Each belt axis of a small gantry machine ends at a fixed stop, which a soft buffer on the carriage hits if homing or control fails.

- The stop stands between the two strands of a toothed belt, whose tooth tips are 16 mm apart.
- At one end of the axis it stands on an 8 mm aluminium floor. At the other it stands on a 4 mm slotted tail that lies on the floor, and must clamp that tail. An M6 thread in the floor lies under its middle both times. At the tail, a belt-tensioning screw also pushes with 220 N on the side away from the buffer.
- The buffer is 14 mm across. Its centre is 11.5 mm above the floor.
- The carriage passes overhead, 21 mm above the floor.
- A full hit is 620 N along the belt, and nothing may shift.
- One design for both ends; 1,800 a year.

Friction has to hold the hit. At a coefficient of 0.15, 620 N needs 4.1 kN of clamping, and one M6 screw gives about 6 kN. Tipping asks less: 620 x 11.5 / 7 = 1.0 kN. The tensioning screw's 220 N is smaller and pushes the other way.

The post is therefore a plain block of 6061-T6, milled and tumbled, with one screw through its middle. Its 14 mm square leaves 1 mm to the belt teeth on each side. On the tail there is 17 mm under the carriage, so it is 16.5 mm high.

No screw head may stand proud in that gap. An 11 mm counterbore, 8 mm deep, sinks the 6 mm head by 2 mm and leaves 8.5 mm of solid metal under it. The counterbore's wall is 1.5 mm at its thinnest, which will do because the buffer is soft and spreads its push to about 4 MPa.

The part in OpenSCAD (millimetres):

```openscad
// End stop: clamped down by an M6 screw, it bears 900 N from a buffer

$fn = 96;

CLEARANCE = 6.6;
COUNTERBORE = 11;
POST_W = 14;
POST_H = 16.5;
POST_SINK = 8;

eps = 0.01;

// Cuts a counterbored hole down from the origin
module counterbored(head, depth) {
    translate([0, 0, -head])
        cylinder(d = COUNTERBORE, h = head + eps);
    translate([0, 0, -depth - eps])
        cylinder(d = CLEARANCE, h = depth + 2 * eps);
}

module stop_post() {
    difference() {
        translate([-POST_W / 2, -POST_W / 2, 0])
            cube([POST_W, POST_W, POST_H]);
        translate([0, 0, POST_H])
            counterbored(POST_SINK, POST_H);
    }
}

stop_post();
```
